This is the lower plate of a drone's centre body; it ties arms, legs and tank together. Positions are in mm from its centre, nose toward -y.
- Arm fittings on the diagonals end 230 out; M4 at 220, 22 and 33 to each side.
- Walls, outer faces at 190: M3 at 183.8, ±22 and ±66 along each.
- Leg sockets at (±153, ±102): M4 at ±20, ±19. Tank mount at (78, 0): M4 at ±24, ±31.
- M3 for posts (±135, ±45), (±62, ±116); power board (±34, 0), (0, ±34); payload board (0, -142) ±47, ±26; radio (-140, 0) ±22, ±27.
- Valve socket 16 x 9 at (53, 100), M3 at ±12.5 in x. Cable grommets for 18 mm holes at (80, -166), (-98, 142).
- Each arm pulls outward with 2.3 kN; each leg pushes up with 564 N, its splay held by bars below.
- 100 a year, at low cost.

The arms pull in the plane of the plate, so a flat sheet does the work. I choose 3 mm G10 glass-epoxy. Four M4 screws share an arm's 2.3 kN: 2,300 / (4 x 4 x 3) = 48 MPa of bearing, well inside what the laminate stands. Landing bends the plate to an estimated 87 MPa, still to be tested.

The outline is a square with cut corners. It ends flush with the walls at 190 mm and with the arm fittings at 230 mm on the diagonals, so nothing overhangs.

Everything is cut through from one side, so the plate is drilled and routed in one setting with no tooling. Screw holes are 4.5 mm for M4 and 3.4 mm for M3, which takes up scatter between the many fittings. The valve socket's opening has 0.1 mm of play all round and rounded corners that a small cutter can reach.

CAD program (build123d, mm):

```python
"""Floor."""

import math
from build123d import *

SUB = Mode.SUBTRACT
CLEAR = {2: 2.4, 3: 3.4, 4: 4.5, 5: 5.5, 6: 6.6}
BOND = 0.1


def four(x, y):
    return [(x, y), (-x, y), (-x, -y), (x, -y)]


ARM_Z = 587
BODY_HALF, BODY_CORNER, BODY_H, PLATE = 190, 230, 46, 3
FLOOR_TOP = ARM_Z - BODY_H / 2
FLOOR_Z = FLOOR_TOP - PLATE
WALL_SCREWS, WALL_SCREW_IN = (-66, -22, 22, 66), 6.2
POSTS = four(135, 45) + four(62, 116)
LEAD_HOLE_D = 18
FLOOR_HOLES = [(80, -166), (-98, 142)]  # payload leads
VALVE_SOCKET, VALVE_SOCKET_SIZE, VALVE_SOCKET_EAR = (53, 100), (16, 9), 12.5  # XT60E
POWER_HOLES = [(34, 0), (0, 34), (-34, 0), (0, -34)]
HUB_AT = (0, -142)
HUB_HOLES = four(47, 26)
RADIO_AT = (-140, 0)
RADIO_HOLES = four(22, 27)
HINGE_R = 347
STUB_SCREWS = [(220 - HINGE_R, y) for y in (-33, -22, 22, 33)]
LEG_Y = 102
SOCKET_X = 153
SOCKET_SCREWS = four(20, 19)
TANK_X = 78
TANK_SCREWS = four(24, 31)


def outline(points, mode=Mode.ADD):
    turn = sum(a[0] * b[1] - a[1] * b[0] for a, b in zip(points, points[1:] + points[:1]))
    Polygon(*(points if turn > 0 else points[::-1]), align=None, mode=mode)


def octagon(half, corner):
    """A square with cut corners; both sizes count from the middle."""
    short = corner * math.sqrt(2) - half
    return [(half, -short), (half, short), (short, half), (-short, half), (-half, short), (-half, -short), (-short, -half), (short, -half)]


def punch(d, points):
    with Locations(*points):
        Circle(d / 2, mode=SUB)


def point(place, x=0, y=0, z=0):
    return [round(v, 4) for v in (place * Pos(x, y, z)).position]


SIDES = [Rot(0, 0, 90 * k) for k in range(4)]  # turn the front (-y) to -y, +x, +y, -x
STUBS = [side * Rot(0, 0, -45) * Pos(HINGE_R, 0, ARM_Z) for side in SIDES]
LEG_SIDES = [(1, -1), (1, 1), (-1, -1), (-1, 1)]
SOCKETS = [Pos(sx * SOCKET_X, sy * LEG_Y, FLOOR_Z) * Rot(0, 0, 90 - 90 * sx) for sx, sy in LEG_SIDES]
FRAME_M4 = [tuple(point(stub, *p)[:2]) for stub in STUBS for p in STUB_SCREWS]
FRAME_M3 = [tuple(point(side, x, WALL_SCREW_IN - BODY_HALF)[:2]) for side in SIDES for x in WALL_SCREWS]
SOCKET_M4 = [tuple(point(socket, *p)[:2]) for socket in SOCKETS for p in SOCKET_SCREWS] + [(TANK_X + x, y) for x, y in TANK_SCREWS]
HUB_POSTS = [(HUB_AT[0] + x, HUB_AT[1] + y) for x, y in HUB_HOLES]
VALVE_SOCKET_SCREWS = [(VALVE_SOCKET[0] + s * VALVE_SOCKET_EAR, VALVE_SOCKET[1]) for s in (-1, 1)]
RADIO_SCREWS = [(RADIO_AT[0] + x, RADIO_AT[1] + y) for x, y in RADIO_HOLES]

with BuildPart() as floor:
    with BuildSketch():
        outline(octagon(BODY_HALF, BODY_CORNER))
        punch(CLEAR[4], FRAME_M4 + SOCKET_M4)
        punch(CLEAR[3], FRAME_M3 + POSTS + POWER_HOLES + HUB_POSTS + RADIO_SCREWS + VALVE_SOCKET_SCREWS)
        punch(LEAD_HOLE_D, FLOOR_HOLES)
        with Locations(VALVE_SOCKET):
            RectangleRounded(*(size + 2 * BOND for size in VALVE_SOCKET_SIZE), 2.4, mode=SUB)
    extrude(amount=PLATE)

result = floor.part
```
